Design the piece that joins a drone's landing leg to its arm, directly under the motor. The arm is a painted tube, 20 mm square, with a motor plate lying on top. The leg is a round tube, 8 mm outside and 6 mm inside, upright on the motor's axis, and its top end stops 2 mm below the arm's underside.

The motor has tapped M3 holes 12.5 mm from its axis on both sides of the arm, free for this piece. Two more screws come up through the arm itself, and their heads, 5.5 mm across, sit under it 12.5 mm from the axis along its length. A hard landing pushes up the leg with 320 N. A leg must be replaceable. Quantity is 400 a year, four per aircraft.

I make it a saddle round the arm, drawn up by the two free motor screws, so the arm needs no further holes. It is milled from 6061-T6.

The slot is 20.4 mm wide to take a painted tube. The cheeks rise 19.5 mm, half a millimetre short of the motor plate, so tightening the screws clamps the arm and not the cheeks. Both cheeks are hollowed on the inside, and the screws run up in the hollows. Along the arm the saddle is 11 mm, which clears the neighbouring screw heads by more than 4 mm on each side.

Below, a boss holds the leg in an 8.1 mm bore, 12 mm deep. The tube's end stands on a 2 mm floor, where 320 N over its 22 mm² makes 15 MPa. A 5 mm hole goes through the floor, inside the tube's ring. The boss is 16 mm long across the arm, which gives the leg's M3 set screw 4 mm of thread.

The part in CadQuery (millimetres):

```python
"""Leg socket. A saddle round the arm, drawn up by two of the motor's screws. z = 0 is the arm's underside."""

import cadquery as cq

ARM = 20
LEG = 8
SOCKET_W, SOCKET_SPAN, SOCKET_BASE, SOCKET_DROP = 11, 31, 4, 14
SOCKET_BOSS = (SOCKET_W, 16)
SOCKET_GROOVES = (SOCKET_W - 2.8, SOCKET_SPAN - 2.4, 3.2)  # the screws lie in the hollow cheeks: width, span, corner
SOCKET_SLOT, SOCKET_BORE, SOCKET_DEPTH, SOCKET_SCREW_Z = ARM + 0.4, LEG + 0.1, 12, -9  # the slot takes a painted extrusion
SOCKET_DRAIN, SOCKET_CHEEK = 5, ARM - 0.5  # the cheeks stop short of the motor plate, so the saddle clamps the tube
MOTOR_PCD = 25
UP = (True, True, False)
SIDES = (-1, 1)

grooves = (
    cq.Workplane("XY")
    .box(SOCKET_GROOVES[0], SOCKET_GROOVES[1], ARM, centered=UP)
    .edges("|Z")
    .fillet(SOCKET_GROOVES[2])
)
boss = (
    cq.Workplane("XY", origin=(0, 0, -SOCKET_DROP))
    .slot2D(SOCKET_BOSS[1], SOCKET_BOSS[0], 90)
    .extrude(SOCKET_DROP - SOCKET_BASE)
)
set_screw = (
    cq.Workplane("XZ", origin=(0, 0, SOCKET_SCREW_Z))
    .circle(3 / 2)
    .extrude(-SOCKET_SPAN)  # M3 set screw
)

socket = (
    cq.Workplane("XY", origin=(0, 0, -SOCKET_BASE))
    .box(SOCKET_W, SOCKET_SPAN, SOCKET_BASE + SOCKET_CHEEK, centered=UP)
    .edges("|Z")
    .fillet(2)
    .cut(cq.Workplane("XY").box(SOCKET_W, SOCKET_SLOT, ARM, centered=UP))
    .cut(grooves)
    .union(boss)
    .faces("<Z")
    .workplane()
    .cskHole(SOCKET_BORE, SOCKET_BORE + 0.6, 90, SOCKET_DEPTH)
    .copyWorkplane(cq.Workplane("XY"))
    .hole(SOCKET_DRAIN)
    .pushPoints([(0, side * MOTOR_PCD / 2) for side in SIDES])
    .hole(3.2)
    .cut(set_screw)
)

result = socket
```
